Each of the robot's eight cable clamps needs a part that presses the harness onto a flat plate.

The harness lies in two rubber liners, one behind the other. Each is 62 square and 32 long, with corners of about 3.5, and has a hole for every cable. To grip, the liners must be squeezed by about 1 mm in width and in height. The plate has six M5 threads: 47 either side of the harness's centre, at -22, 0 and 22 along it.

The arm's motion tugs and twists the cables at every cycle, so the clamp may not work loose or cut the rubber. A fitter has to open it without unthreading the cables from the robot. Production: 2,400 a year.

A hat-shaped strap closes over the liners from above and comes off with six screws. Bent from one laser-cut blank of 3 mm S235, it needs four right-angle bends and no welding.

The inside is 61 wide and 61 high from the plate, against liners of 62, so the screws pull in the wanted 1 mm both ways once the feet meet the plate. The feet then stop the squeeze, and every clamp grips alike. The screws, M5 x 8, are too short to stretch much, so thread lock keeps them from working loose. The bends have an inside radius of 3, close to the liners' corners, so they don't bite the rubber. The squeezed liners swell a little past the strap's two cut edges, so the blank is tumbled before it is bent, to dull them.

The strap is 66 long: two liners of 32 with 2 between them. The feet end 56 from the centre. Their 5.5 holes at 47 stand 10.5 from the end of the bend, which leaves an 8.5 screw head on flat metal. The blank's corners are rounded 4.

CAD program (OpenSCAD, mm):

```openscad
/* Cable strap. z = 0 lies on the plate; x = 0 is the end of one foot, so the harness's centre runs along y at x = 56. */

$fn = 96;
eps = 0.01;

CLEARANCE = 5.5;  // for an M5 screw
STRAP = 3;
STRAP_WIDE = 66;
STRAP_IN = 61;
STRAP_SPAN = 112;
STRAP_HOLES = [for (u = [-47, 47], v = [-22, 0, 22]) [u, v]];
STRAP_CORNER = 4;

STRAP_LEGS = [STRAP_SPAN / 2 - STRAP_IN / 2 - 2 * STRAP, STRAP_IN - 3 * STRAP];  // foot and wall between the bends

// Bend centres (x, z); inside radius = thickness
INSIDE = STRAP;
OUTSIDE = 2 * STRAP;
FOOT_LEFT = [STRAP_LEGS[0], OUTSIDE];
CROWN_LEFT = FOOT_LEFT + [INSIDE + OUTSIDE, STRAP_LEGS[1]];
FOOT_RIGHT = [STRAP_SPAN - FOOT_LEFT[0], FOOT_LEFT[1]];
CROWN_RIGHT = [STRAP_SPAN - CROWN_LEFT[0], CROWN_LEFT[1]];
STRAP_HIGH = CROWN_LEFT[1] + OUTSIDE;

function arc(centre, r, from, to, steps = $fn / 4) =
    [for (i = [0 : steps]) let (a = from + (to - from) * i / steps) centre + r * [cos(a), sin(a)]];

// The bent strip, seen along y
module strip() {
    polygon(concat(
        // upper side
        [[-eps, STRAP]],
        arc(FOOT_LEFT, INSIDE, -90, 0),
        arc(CROWN_LEFT, OUTSIDE, 180, 90),
        arc(CROWN_RIGHT, OUTSIDE, 90, 0),
        arc(FOOT_RIGHT, INSIDE, 180, 270),
        [[STRAP_SPAN + eps, STRAP]],
        // underside
        [[STRAP_SPAN + eps, 0]],
        arc(FOOT_RIGHT, OUTSIDE, 270, 180),
        arc(CROWN_RIGHT, INSIDE, 0, 90),
        arc(CROWN_LEFT, INSIDE, 90, 180),
        arc(FOOT_LEFT, OUTSIDE, 0, -90),
        [[-eps, 0]]
    ));
}

// Rounded corners and screw holes, seen from above
module plan() {
    translate([STRAP_SPAN / 2, 0])
        difference() {
            offset(r = STRAP_CORNER)
                offset(delta = -STRAP_CORNER)
                    square([STRAP_SPAN, STRAP_WIDE], center = true);
            for (p = STRAP_HOLES)
                translate(p)
                    circle(d = CLEARANCE);
        }
}

intersection() {
    rotate([90, 0, 0])
        linear_extrude(height = STRAP_WIDE + 2 * eps, center = true)
            strip();
    translate([0, 0, -eps])
        linear_extrude(height = STRAP_HIGH + 2 * eps)
            plan();
}
```
